A camera cradle tilts between a motor on one side and a free bearing on the other. This part is the fixed axle of the free side, and joins it to the frame.

- Datum: the cradle's outer face; distances run outward along the tilt axis.
- Two 6801 bearings (12 mm bore, 5 mm wide) sit side by side from 1.5 to 11.5 mm, in a turning hub 46 mm across that ends at 12.5 mm.
- A DIN 471 clip for 12 mm shafts holds them from the cradle's side. A 19.2 mm hole in the cradle, on the tilt axis, leaves room for the clip and lets the axle end 1.5 mm inside the datum.
- The frame's tube comes from behind, square to the tilt axis, 26 mm out. It ends in a plug whose face lies 14 mm behind the tilt axis. The plug is 36 mm across, with flats 25 mm apart facing along the tilt axis.
- The plug has four M3 threads, ±6.5 mm along the tilt axis and ±13 mm across it.
- Load: 61 N across the bearings. 200 a year.

Axle and body are one turned piece of 6061-T6, so there is no joint to work loose. At 61 N the 12 mm stub is hardly stressed; the bearings set its size. It is turned to 12.01 mm for a light press in the inner rings. The clip's groove lies just inside them, and a 14.4 mm shoulder backs them without touching the outer rings.

The body starts at 13 mm, which leaves 0.5 mm to the turning hub. It is 42 mm across, wide enough for the plug's screws to pass on both sides of a 20 mm bore, which saves about 20 g.

A milled flat, 14 mm behind the axis, seats the plug. It stops 12.7 mm beyond the tube's axis, so the rim left there keeps the plug's flat side from turning. Four M3 screws enter from the front through counterbores.

The model, in CadQuery:

```python
"""Idler barrel."""

import cadquery as cq


def corners(x, y):
    return [(x, y), (-x, y), (-x, -y), (x, -y)]


M3_FREE = 3.4
M3_SINK = 6
TUBE_D = 25
PILOT_H = 1.5
SEAT_TIGHT = 0.01
BACK_D = 63
YOKE_X = 167
PLUG_SEAT = 14
PLUG_SCREWS, PLUG_SCREW_SEAT, PLUG_FLAT = corners(6.5, 13), 11, TUBE_D / 2 + 0.2
TILT_NECK_D = 42
BARREL_D = 45
BARREL_L = 33
BARREL_BORE = 20
UPRIGHT_XS = (97, -136)
SHOE_T = 5
IDLER_FACE = UPRIGHT_XS[1] - SHOE_T
IDLER_L = 12.5
IDLER_SHAFT = 12
IDLER_GAP = 0.5
BARREL_TUBE = YOKE_X + IDLER_FACE
BARREL_FACE = IDLER_L + IDLER_GAP
BARREL_END = BARREL_FACE + BARREL_L
BARREL = [(0, -1.5), (5.5, -1.5), ((IDLER_SHAFT + SEAT_TIGHT) / 2, -1), ((IDLER_SHAFT + SEAT_TIGHT) / 2, IDLER_L - 1), (7.2, IDLER_L - 1), (7.2, BARREL_FACE), (TILT_NECK_D / 2, BARREL_FACE), (TILT_NECK_D / 2, BARREL_END - 7),
          (BARREL_D / 2, BARREL_END - 5), (BARREL_D / 2, BARREL_END - 1), (21.5, BARREL_END), (18, BARREL_END), (18, BARREL_END - 5), (BARREL_BORE / 2, BARREL_END - 5), (BARREL_BORE / 2, BARREL_FACE + 4), (0, BARREL_FACE + 4)]
BARREL_GROOVE = (11.5, PILOT_H - 1.1, 1.1)  # DIN 471 for 12 mm


def groove(d, start, width):
    return cq.Workplane("XY", origin=(0, 0, start)).circle(d / 2 + 1).circle(d / 2).extrude(width)


def plug_seat(at, start):
    """A flat for the tube plug on the +y side, and its four screws from the other."""
    screws = [(y, at + x) for x, y in PLUG_SCREWS]
    flat = cq.Workplane("XY", origin=(0, PLUG_SEAT, start)).box(
        2 * BACK_D, BACK_D - PLUG_SEAT, at + PLUG_FLAT - start, centered=(True, False, False)
    )
    free = (
        cq.Workplane("XZ", origin=(0, PLUG_SEAT, 0))
        .pushPoints(screws)
        .circle(M3_FREE / 2)
        .extrude(PLUG_SEAT + PLUG_SCREW_SEAT)
    )
    sink = (
        cq.Workplane("XZ", origin=(0, -PLUG_SCREW_SEAT, 0))
        .pushPoints(screws)
        .circle(M3_SINK / 2)
        .extrude(BACK_D - PLUG_SCREW_SEAT)
    )
    return flat, free, sink


barrel = (
    cq.Workplane("XZ")
    .polyline(BARREL)
    .close()
    .revolve(360, (0, 0, 0), (0, 1, 0))
    .cut(groove(*BARREL_GROOVE))
)
for tool in plug_seat(BARREL_TUBE, BARREL_FACE):
    barrel = barrel.cut(tool)

result = barrel
```
